- 3,000 a year, for the stem seal of a hand valve: two nuts pull this piece down on a bushing that squeezes the packing.
- Datum: stem axis and the body's top pad.
- Bushing: flat ring, 24.5 to 31 mm wide, 13.5 mm above the pad.
- Studs: two M8, 62 mm apart, ending 35 mm above the pad. Nut and spring washer take 8.8 mm.
- Stem: 15.95 mm. It carries a ring that reaches 9.4 mm from its centre at the sides, 11.3 mm at its lugs; this piece must catch the ring if the stem breaks loose (0.4 kN).
- A curved wall stands 46 mm from the stem's axis, past one stud.
- Load: 3 kN on the bushing.
- Damp, with leaks of glycol or steam.

Two studs and a round bushing suggest a rounded diamond: a 25 mm radius in the middle, 9 mm at the ends, joined by tangents. It reaches 40 mm from the stem, 6 mm short of the curved wall.

Each stud pulls 1.5 kN. Across the middle, where the hole leaves 32 mm of width, the moment is about 33 N m. At 9.5 mm thick that gives 70 MPa, well within cast 316. The stack ends about 3 mm below the studs' tips.

The 18 mm hole is a compromise. It clears the stem by 1 mm all round, but must stay smaller than the ring it has to catch.

Investment casting gives the outline, the rounded edges and the middle hole in one go. Only the two 9 mm stud holes are drilled; their play lets the flange settle on the bushing.

The part in OpenSCAD (millimetres):

```openscad
// Gland flange. The origin is on the stem's axis at the flange's underside, 13.5 mm above the pad.

$fn = 96;

GLAND_T = 9.5;
GLAND_EDGE = 1.5;
GLAND_R = 25;
GLAND_END_R = 9;
GLAND_HOLE = 18;
STUD_SPAN = 62;
STUD_CLEAR = 9;
STUDS = [[0, -STUD_SPAN / 2], [0, STUD_SPAN / 2]];

eps = 0.01;

module rounded_disc(r) {
    rotate_extrude()
        hull() {
            square([r - GLAND_EDGE, GLAND_T]);
            for (y = [GLAND_EDGE, GLAND_T - GLAND_EDGE])
                translate([r - GLAND_EDGE, y])
                    circle(r = GLAND_EDGE);
        }
}

module through_hole(d) {
    translate([0, 0, -eps])
        cylinder(d = d, h = GLAND_T + 2 * eps);
}

module gland_casting() {
    difference() {
        // three circles and the tangents between them
        hull() {
            rounded_disc(GLAND_R);
            for (p = STUDS)
                translate(p)
                    rounded_disc(GLAND_END_R);
        }
        through_hole(GLAND_HOLE);
    }
}

module flange() {
    difference() {
        gland_casting();
        for (p = STUDS)
            translate(p)
                through_hole(STUD_CLEAR);
    }
}

flange();
```
